When our circuit breaker opens, three contact cages fly forward and must be slowed before a steel stop halts them. Two buffers stand before each cage. All distances are from the floor of the buffer's seat.

The seat is a round pocket in a resin post, 6 mm deep, 12.2 mm across at the mouth and 12.1 at the floor. The floor has a 6 mm hole in its middle.

The cage strikes with a rounded lug, 10 mm in radius and about 11 mm wide, with square side edges. At the steel stop the lug's nose is 14 mm from the floor. Slowing should begin about 3.5 mm earlier. During that travel the nose also slides some 3.5 mm downward across the buffer's end.

The six buffers together should take about 6 J, by estimate, at every opening, for 8,000 operations in a dry indoor room. That makes 120,000 buffers a year.

One joule in 3.5 mm means a mean force of about 290 N. A steel spring would throw most of that back at the cage. TPU of 92 Shore A turns part of it into heat, and it can be injection moulded in quantity.

The length follows from the stop: 14 + 3.5 = 17.5 mm. Of this, 6 mm sits in the post and is glued there, and 11.5 mm stands free to squash. The squeeze is then about 30% of the free length.

The foot is 12 mm across, a close fit in the seat, so the buffer can't tip when the lug slides over it. A 4 mm bore runs right through. TPU hardly changes volume, and the bore gives it room inward where the seat confines it.

The striking end is rounded by 3 mm. That leaves a flat 5.7 mm across, well inside the lug's width, so the lug's square edges stay clear at first. The contact then grows, which softens the blow. Outside and bore taper 0.5° for the mould.

The model, in CadQuery:

```python
"""Opening buffer. The cage lands on it 3.5 mm before the steel stop; squeezed by that much, the six take about 6 J."""

from math import radians, tan
import cadquery as cq

DRAFT = 0.5
BUFFER = (12, 4, 17.5)

diameter, bore, long = BUFFER
taper = long * tan(radians(DRAFT))
profile = (
    cq.Sketch()
    .polygon([
        (bore / 2, 0),
        (diameter / 2, 0),
        (diameter / 2 - taper, long),
        (bore / 2 - taper, long),
        (bore / 2, 0),
    ])
    .vertices(">XY")
    .fillet(3)
)
buffer = cq.Workplane("XZ").placeSketch(profile).revolve(360, (0, 0, 0), (0, 1, 0))

result = buffer
```
